A cart's brake is a steel pipe, 26.9 mm in diameter, that swings rearward against the tyres. Two identical arms carry it, one either side of its middle, so we need ten a year.

With the pipe's centre as datum and the brake released, the pivot lies 3 mm ahead and 37 mm above. Its bearing is a bush that presses into a 16 mm hole and is 5 mm long. The swing is 21°.

A spring pulls the brake off with about 1.4 N·m. The arm must then come to rest against the flat underside of a chassis beam, 55 mm above the datum, and must leave it freely when the brake goes on. Each pivot carries up to 1.1 kN under hard braking. Keep within 25 mm below the datum for ground clearance.

Pipe, pivot and rest all lie in one plane, so the arm is a single laser-cut plate. I use 5 mm S355, which matches the bush and welds to the pipe.

The pipe hole is 27.2 mm, to slide on before welding, with nearly 6 mm of metal round it. The pivot eye has a 14 mm radius, which leaves 6 mm round the 16 mm seat. At 1.1 kN the two sides of that eye see about 18 MPa. The seats of both arms are reamed to 16 mm in line after welding, because the pipe welds would tilt them. A seat cut at its full 16 mm would leave the reamer nothing to true, so the laser cuts it at 15.5 mm, which leaves 0.25 mm a side.

A heel reaches forward and up from the pivot and ends in a 5 mm radius that touches the beam. It lies 26 mm ahead of the pivot, so the spring rests it there with about 55 N. As the pipe swings back the heel moves down, clear of the beam.

The model, in CadQuery:

```python
"""Brake arm, drawn lying flat: x runs forward and y up. The pipe's centre is its origin. The heel ahead of the pivot rests under the chassis beam when the brake is off."""

import math
import cadquery as cq

TUBE = 20
FLOOR_Z = 140
SILL_Z = FLOOR_Z - TUBE
PLATE_T = 5
WELD_PLAY = 0.3
BUSH_SEAT = 16
REAMING = 0.5  # left in the seat's diameter; both arms' seats are reamed in line after welding
PIPE_D = 26.9
PIPE_Y, PIPE_Z = 247, 65
BRAKE_Y, BRAKE_Z = 250, 102


def sin(angle):
    return math.sin(math.radians(angle))


def cos(angle):
    return math.cos(math.radians(angle))


def link(a, ra, b, rb):
    """A plate: two eyes and the web between them."""
    way = math.degrees(math.atan2(b[1] - a[1], b[0] - a[0]))
    lean = math.degrees(math.acos((ra - rb) / math.dist(a, b)))

    def rim(c, r, angle):
        return (c[0] + r * cos(angle), c[1] + r * sin(angle))

    start = rim(a, ra, way - lean)
    return (
        cq.Workplane("XY")
        .moveTo(*start)
        .lineTo(*rim(b, rb, way - lean))
        .threePointArc(rim(b, rb, way), rim(b, rb, way + lean))
        .lineTo(*rim(a, ra, way + lean))
        .threePointArc(rim(a, ra, way + 180), start)
        .close()
        .extrude(PLATE_T)
    )


pivot, heel = (BRAKE_Y - PIPE_Y, BRAKE_Z - PIPE_Z), (BRAKE_Y - PIPE_Y + 26, SILL_Z - PIPE_Z - 5)
arm = (
    link((0, 0), PIPE_D / 2 + 6, pivot, 14)
    .union(link(pivot, 12, heel, 5))
    .faces(">Z")
    .workplane(origin=(0, 0, PLATE_T))
    .hole(PIPE_D + WELD_PLAY)
    .pushPoints([pivot])
    .hole(BUSH_SEAT - REAMING)
)

result = arm
```
